We need a drip cup that collects the drain water of a fire valve, so that a fitter can see what is leaking.

It hangs in an open ring of 10 mm round rod, 99 mm inside and 119 mm outside, and must lift out by hand. The ring's rod is held from above by a set screw, so that ring and cup can be lowered together from under the outlets. Datum: the ring's centre, level with the top of the rod, z up. Three outlets discharge into the cup:
- a 12.7 mm tube ending 38 mm off centre at z = 13;
- a 6.35 mm tube ending 42 mm off centre at z = 17;
- an open drip 3.5 mm off centre at z = 76.

The tubes must end below the rim. Steady flow is up to 28 l/min. Below, a 1-1/4 in NPT drain pipe, 35 mm inside, screws into the cup. There is no pressure. The room is damp, and the yearly number is 1,200.

The shape is a cone with a step to hang by and a socket below, which suits a sand casting in grey iron. Only the socket needs machining, and paint protects the rest.

A shoulder runs from 49 to 54 mm radius and rests on the rod, just inside its crest. The neck under it clears the ring by 0.5 mm all round, so the cup drops in and lifts out while the ring is down. In place it can't: it would have to rise 65 mm, which would take its rim to z = 89, and the tubes and the drip at z = 76 are in the way. The fitter first unscrews the drain pipe, then holds the cup, loosens the ring's set screw and lowers both together.

The rim stands 24 mm above the shoulder, which puts both tube ends inside the cup. Its mouth is 116 mm across. That leaves room round both tubes where they enter.

The cone narrows to a 42.2 mm socket, 20 mm long. A straight thread is enough there, as the joint holds no pressure. In the 35 mm pipe 28 l/min runs at 0.5 m/s, which needs only about 12 mm of head plus losses. The sides are drafted, and the cone's wall is about 5 mm.

The part in CadQuery (millimetres):

```python
"""Funnel. The origin is on its axis at the foot of the socket, 65 mm below the brief's datum; z is up."""

import cadquery as cq

NPT_D = 42.2  # outside diameter of a 1-1/4 NPT pipe
FUNNEL_SHOULDER = 65
FUNNEL = [(29.5, 0), (30, 12), (48.5, 58), (49, FUNNEL_SHOULDER), (54, FUNNEL_SHOULDER), (54.5, 73), (62, 75), (62.5, 89),
          (58, 89), (57.5, 80), (50, 78), (44, 60), (27, 20)]
FUNNEL_ROUNDS = [(1, 3), (5, 1.5), (9, 3), (10, 5), (11, 8)]


def spin(points, rounds=()):
    """A half section (r, z) revolved about the Z axis; rounds: (index of a corner, radius)."""
    section = cq.Sketch().polygon([*points, points[0]])
    for k, radius in rounds:
        corner = cq.selectors.NearestToPointSelector((*points[k], 0))
        section = section.reset().vertices(corner).fillet(radius)
    return cq.Workplane("XZ").placeSketch(section.reset()).revolve(360, (0, 0, 0), (0, 1, 0))


# a straight coupling thread for a 1-1/4 NPT pipe, as it holds no pressure
funnel = spin([*FUNNEL, (NPT_D / 2, FUNNEL[-1][1]), (NPT_D / 2, 0)], rounds=FUNNEL_ROUNDS)

result = funnel
```
